A robot vacuum's drive wheel and its last gear share one shaft. Positions run along the axis from the wheel-side face of the first bush, positive toward the gear.

- Bearings: two oil-filled bronze bushes, 8 mm bore, at 0 to 6 and 10.2 to 16.2.
- Gear: an acetal moulding formed round the shaft, its hub starting at 16.35 and its teeth at 20 to 24. It must neither turn nor creep along.
- A cover wall lies at 24.7.
- Wheel: an ABS hub whose socket may fill -0.2 to -7.2 and will be shaped to suit. It must come off for service. An M3 x 8 screw passes through its 2 mm floor into the shaft.
- Torque: 0.25 N m running, 0.5 N m at the limit, reversing.
- Radial load: up to 34 N, acting at -3.
- Hair, dust, indoor damp.
- Quantity: 200,000 a year.

Strength doesn't size this shaft. Its 34 N acts 6 mm from the first bush's centre, and 204 N mm on an 8 mm bar is only 4 MPa. The gear bends it more: at 0.5 N m its teeth, at a pitch radius of 12.8 mm, take 500/(12.8 x cos 20°), or 42 N, 8.8 mm from the second bush's centre. That is 370 N mm, and still only about 7 MPa. The bushes fix the diameter; the plastic parts at its ends decide the rest.

Both ends get two flats, 6 mm across. At the wheel they are 7 mm long and 5.3 mm wide. At 0.5 N m the peak pressure on the ABS is 500/(2/3 x 2.65² x 7), about 15 MPa. They stop 0.2 mm short of the bush, so the bearing surface stays round.

At the gear the flats are 7.5 mm long. A groove 2 mm wide and 7 mm in diameter cuts the round sides between them; the acetal flows in and locks the gear endways.

The wheel end is tapped M3 for 7.5 mm, and the screw enters 6 mm. The overall length of 31.5 mm leaves 0.4 mm to the cover. The wheel can slide in by 0.2 mm before its hub meets the bush, and the shaft's end then still clears the cover by 0.2 mm. At 31.7 mm it would have no clearance left there and could rub.

Free-cutting steel bar suits this: it is turned, drilled and tapped, then the flats are milled. Chamfers of 0.4 mm lead it into bushes and hub.

The model, in FreeCAD:

```python
"""Wheel shaft, along z toward the gear. The first bush's wheel-side face lies at z = -8, so the brief's positions are z + 8."""

import FreeCAD as App
import Part
from FreeCAD import Vector

LEAD_IN = 0.4
AXLE_D = 8
AXLE_FLATS = 6
AXLE_Z = (-15.2, -8.2, 16.3)  # the gear end clears the cover even when the wheel has slid in
AXLE_HOLE, AXLE_GROOVE, GEAR_FLATS_Z = (7.5, 9.5), (7, 12, 14), 8.8  # tapped and drilled depth; diameter and faces of the groove that locks the gear


shaft = Part.makeCylinder(AXLE_D / 2, AXLE_Z[2] - AXLE_Z[0], Vector(0, 0, AXLE_Z[0]))
shaft = shaft.makeChamfer(LEAD_IN, [e for e in shaft.Edges if isinstance(e.Curve, Part.Circle)])

for z0, z1 in (AXLE_Z[:2], (GEAR_FLATS_Z, AXLE_Z[2])):
    width = AXLE_D - AXLE_FLATS / 2
    for x in (AXLE_FLATS / 2, -AXLE_D):
        shaft = shaft.cut(Part.makeBox(width, 2 * AXLE_D, z1 - z0, Vector(x, -AXLE_D, z0)))

d, z0, z1 = AXLE_GROOVE
groove = Part.makeCylinder(AXLE_D, z1 - z0, Vector(0, 0, z0))
groove = groove.cut(Part.makeCylinder(d / 2, z1 - z0, Vector(0, 0, z0)))
shaft = shaft.cut(groove)

tapped, drilled = AXLE_HOLE
start = Vector(0, 0, AXLE_Z[0])
hole = Part.makeCylinder(1.5, tapped, start).multiFuse([
    Part.makeCylinder(1.25, drilled, start),
    Part.makeCone(1.25, 0, 0.75, start + Vector(0, 0, drilled)),
])
shaft = shaft.cut(hole)  # M3

result = shaft.removeSplitter()
Part.show(result)
```
